- Ends the travel of one sprung rover wheel, upward and downward.
- Datum: x outward from the rover's middle, z up from the ground.
- It sits on a hull wall of 1.5 mm sheet, whose outer face is x = 80, from z = 83 to 192.
- A rubber ring, 22 mm across and 12 long along x, strikes it. The ring's middle is then at x = 111, z = 195 (wheel up) or x = 117, z = 114 (wheel down).
- The cap behind the ring, 75 across, comes in to x = 118.8 at the top and 124.6 at the bottom.
- Two 8 mm square pivot bars cross its plane at x = 97, z = 99 and 183, and turn by up to 16°.
- Upward blow: 750 N.
- Outdoors, in sand. Four a year.

Both stops and the wall fastening fit in one flat C, so it is laser-cut from 12 mm 6061-T6 plate, then drilled and tapped in its edge and powder-coated.

The back is 10 mm deep, from x = 80 to 90, which leaves about 2 mm beside the turning pivot bars. The upper jaw ends at x = 117 and the lower at 121, because the cap comes further in at the top. The lower jaw dips to z = 92 under the pivot bar and rises again as a tooth to meet the ring.

Two M4 threads run through the back, at z = 98 and 178. The upper one is the weakest section, with 8 mm of thickness left: 750 N × 26 mm / (8 × 10²/6) = 146 MPa, and 9 more from the pull. That is well below the alloy's yield of about 240.

CAD program (CadQuery, mm):

```python
"""Stop fork, drawn lying flat: x is the brief's x, y is the brief's z, and z runs through the plate's thickness."""

import math
import cadquery as cq

TYRE_R = 155
PIVOT_X, PIVOT_Z, PIN_X, LINK_GAP = 97, 99, 293, 84
BOUNCE = 12
LINK_RISE = TYRE_R - LINK_GAP / 2 - PIVOT_Z
LINK, LINK_SLOPE = math.hypot(PIN_X - PIVOT_X, LINK_RISE), math.degrees(math.atan2(LINK_RISE, PIN_X - PIVOT_X))
BAR = 8
STOP_RING = (22, 12)
FORK_T, FORK_BACK, FORK_JAWS, FORK_TOOTH, FORK_SCREWS = 12, 10, (117, 121), 106, (98, 178)
FLOOR_Z = 83
BEAM_W = 160


def polar(r, degrees):
    return r * math.cos(math.radians(degrees)), r * math.sin(math.radians(degrees))


def stop_z(angle):
    """Where the rubber ring meets the fork, at the end of the bump (+) or the droop (-)."""
    return TYRE_R - LINK_RISE + polar(LINK, LINK_SLOPE + angle)[1] + math.copysign(STOP_RING[0] / 2, angle)


wall, back, top, low, under = BEAM_W / 2, BEAM_W / 2 + FORK_BACK, stop_z(BOUNCE), stop_z(-BOUNCE), PIVOT_Z - BAR + 1

# corners (x, y, radius)
corners = [
    (wall, FLOOR_Z, 2),
    (FORK_JAWS[1], FLOOR_Z, 8),
    (FORK_JAWS[1], low, 1),
    (FORK_TOOTH, low, 1),
    (FORK_TOOTH, under, 3),
    (back, under, 3),
    (back, top, 4),
    (FORK_JAWS[0], top, 1),
    (FORK_JAWS[0], top + FORK_BACK, 5),
    (wall, top + FORK_BACK, 6),
]

# both pivot bars pass through its mouth
fork = cq.Workplane("XY").polyline([(x, y) for x, y, _ in corners]).close().extrude(FORK_T)
for x, y, r in corners:
    fork = fork.edges("|Z").edges(cq.selectors.NearestToPointSelector((x, y, FORK_T / 2))).fillet(r)

screws = (
    cq.Workplane("YZ", origin=(wall, 0, FORK_T / 2))
    .pushPoints([(z, 0) for z in FORK_SCREWS])
    .circle(4 / 2)
    .extrude(FORK_BACK)
)

result = fork.cut(screws)
```
